A lithium cell backs up the position counter of a servo motor. It lies in a cradle in the motor's rear cover and must not rattle, yet come out by hand once the cover is off.

- Cell: 14.5 mm diameter, 25 mm long, 10 g. Its crown is 0.23 mm lower than the seat described next. It rolls out away from the post, over a sill 1.15 mm above its underside.
- Seat: a post whose axis is 15.5 mm to one side of the cell's axis, with an M3 screw.
- A horn, 1.5 mm high and 2 mm wide, stands beside the post, from 4 to 6.2 mm off its axis, parallel to the cell: on the left, seen from the screw's head with the cell ahead. It is there to stop wrong fitting.
- The part presses on the crown with roughly 4 to 8 N.
- Vibration and warmth, no water; ten years without losing its force.
- 5,000 a year.

One leaf spring does both jobs: it presses the cell down, and the cell rolls out from under it. I stamp it from 0.3 mm stainless 301, 10 mm wide, in a progressive die.

The foot is flat round a 3.2 mm screw hole. At 3.3 mm from the hole's centre the leaf bends down and runs 12.2 mm to the crown, then 1.5 mm past it. Its rate is 3EI/L³, about 7 N/mm. Formed to 4 degrees when free, it is lifted by some 0.6 mm at the crown of a nominal cell and presses with 4.4 N; fitted, it is drawn at 2 degrees, which puts it 0.2 mm into the crown that really holds it up. At rest, even 8 N bends the root with only about 650 MPa. The sill asks for more: as the cell rolls out, it lifts the leaf's tip 1.7 mm from its free place, where 8.4 N on 13.7 mm make about 760 MPa, and about 1,000 MPa in a clip that presses with 8 N. So I order the 301 hard-rolled to a yield strength of at least 1,100 MPa, a usual spring temper, which stands this without setting.

One side of the foot is notched back to 3.4 mm to clear the horn. The other side is 5 mm wide and strikes it, so the clip cannot be screwed down upside down.

The model, in CadQuery:

```python
"""Cell clip. A leaf from the post over the cell's crown, bent down by CLIP_SLOPE degrees"""

from math import cos, radians, sin
import cadquery as cq

CELL_Y = 2
POST_Y = -13.5
CLIP_T, CLIP_W, CLIP_ROOT, CLIP_BEND_R, CLIP_TIP, CLIP_TAIL, CLIP_NOTCH = 0.3, 10, 3.3, 2, 1.5, 4, (1.6, 3.4)
CLIP_SLOPE = 2
BOARD_HOLE = 3.2
CLIP_ARM = CELL_Y - POST_Y - CLIP_ROOT


def clip_foot():
    """The flat under the screw, notched on one side for the post's horn."""
    x, y = CLIP_NOTCH
    return (
        cq.Workplane("XY")
        .polyline([(CLIP_ROOT, CLIP_W / 2), (x, CLIP_W / 2), (x, y), (-CLIP_TAIL, y), (-CLIP_TAIL, -CLIP_W / 2), (CLIP_ROOT, -CLIP_W / 2)])
        .close()
        .extrude(CLIP_T)
        .edges(cq.selectors.NearestToPointSelector((x, y, CLIP_T / 2)))
        .fillet(0.4)
        .edges("|Z and <X")
        .fillet(2)
        .faces(">Z")
        .workplane(origin=(0, 0, 0))
        .hole(BOARD_HOLE)
    )


def bend(r, angle):
    """The (x, z) point at radius r of the bend, angle degrees past the root."""
    return CLIP_ROOT + r * sin(radians(angle)), r * cos(radians(angle)) - CLIP_BEND_R


def clip_leaf():
    """The bend and the straight leaf after it, drawn from the side."""
    length = CLIP_ARM + CLIP_TIP
    outer = CLIP_BEND_R + CLIP_T
    return (
        cq.Workplane("XZ")
        .moveTo(CLIP_ROOT, CLIP_T)
        .threePointArc(bend(outer, CLIP_SLOPE / 2), bend(outer, CLIP_SLOPE))
        .polarLine(length, -CLIP_SLOPE)
        .polarLine(CLIP_T, -90 - CLIP_SLOPE)
        .lineTo(*bend(CLIP_BEND_R, CLIP_SLOPE))
        .threePointArc(bend(CLIP_BEND_R, CLIP_SLOPE / 2), (CLIP_ROOT, 0))
        .close()
        .extrude(CLIP_W / 2, both=True)
    )


result = clip_foot().union(clip_leaf())
```
